The boom of a log-handling arm swings on a pin above the top of a box column. One of these parts on each side of the column carries that pin. Datum: the pin's centre, with z up the column.

- Pin: 60 mm.
- Column: 200 mm across the two faces that carry these parts. Each face is 190 wide, with corners rounded at 25, in 10 mm plate. The column ends at z = −85.
- Between the two parts the boom's hub needs the full 200 mm.
- Pin's lock plate: on the outer face, held by an M12 bolt at z = −62.
- Worst load per part, in its plane: 32 kN from the lift cylinders in any direction, plus 31 kN fore or aft when a log is slewed into a pile.
- The two bores must line up after fixing.
- Outdoors, 80 needed a year.

Each part is a short cantilever standing on the column's face. I cut it from 20 mm S355, drill and tap it, weld it on, and ream both bores together afterwards.

The worst case is 32 + 31 = 63 kN fore or aft, 85 mm above the column's end. With a width of 170 mm the section modulus there is 20 × 170² / 6 = 96,300 mm³, so the stress is 56 MPa. The top is a full 85 mm radius about the pin, which leaves 55 mm round the bore.

The plate reaches down to z = −280 and overlaps the column by 195 mm, for long side welds. Its edges stand 15 mm past the flat of the column's face, over the rounded corners, which forms a groove for the weld. A 28 mm hole at z = −115 takes a plug weld and ties the plate down near the column's end, between the side seams. A plug weld needs a hole at least 8 mm wider than the plate is thick, so that the torch can fuse its root; a 24 mm hole would be 4 mm too small.

The model, in CadQuery:

```python
"""Cheek, drawn flat: the origin is the pin's centre, y runs up the column (the brief's z) and z runs through the plate."""

import cadquery as cq

COLUMN_L = 1420
LEAD_IN = 1
PLATE = 20
CHEEK_FROM, CHEEK_R = 1140, 85
PLUG_WELD = (PLATE + 8, [(0, -115)])  # the least hole in which the torch can fuse a plug weld's root
SHOULDER_PIN_D = 60
FLAG_REACH, FLAG_BOLT = 62, 12


def make_cheek():
    foot = CHEEK_FROM - COLUMN_L
    cheek = (
        cq.Workplane("XY")
        .moveTo(-CHEEK_R, 0)
        .lineTo(-CHEEK_R, foot)
        .lineTo(CHEEK_R, foot)
        .lineTo(CHEEK_R, 0)
        .threePointArc((0, CHEEK_R), (-CHEEK_R, 0))
        .close()
        .extrude(PLATE)
    )

    # the pin's bore, with a lead-in at both rims
    cheek = cheek.faces(">Z").workplane(origin=(0, 0, 0)).hole(SHOULDER_PIN_D)
    cheek = cheek.edges("%CIRCLE").edges(cq.selectors.RadiusNthSelector(0)).chamfer(LEAD_IN)

    # the plug weld's hole and the tapped hole of the pin's flag
    d, centres = PLUG_WELD
    cheek = cheek.faces(">Z").workplane(origin=(0, 0, 0)).pushPoints(centres).hole(d)
    return cheek.faces(">Z").workplane(origin=(0, 0, 0)).pushPoints([(0, -FLAG_REACH)]).hole(FLAG_BOLT)


result = make_cheek()
```
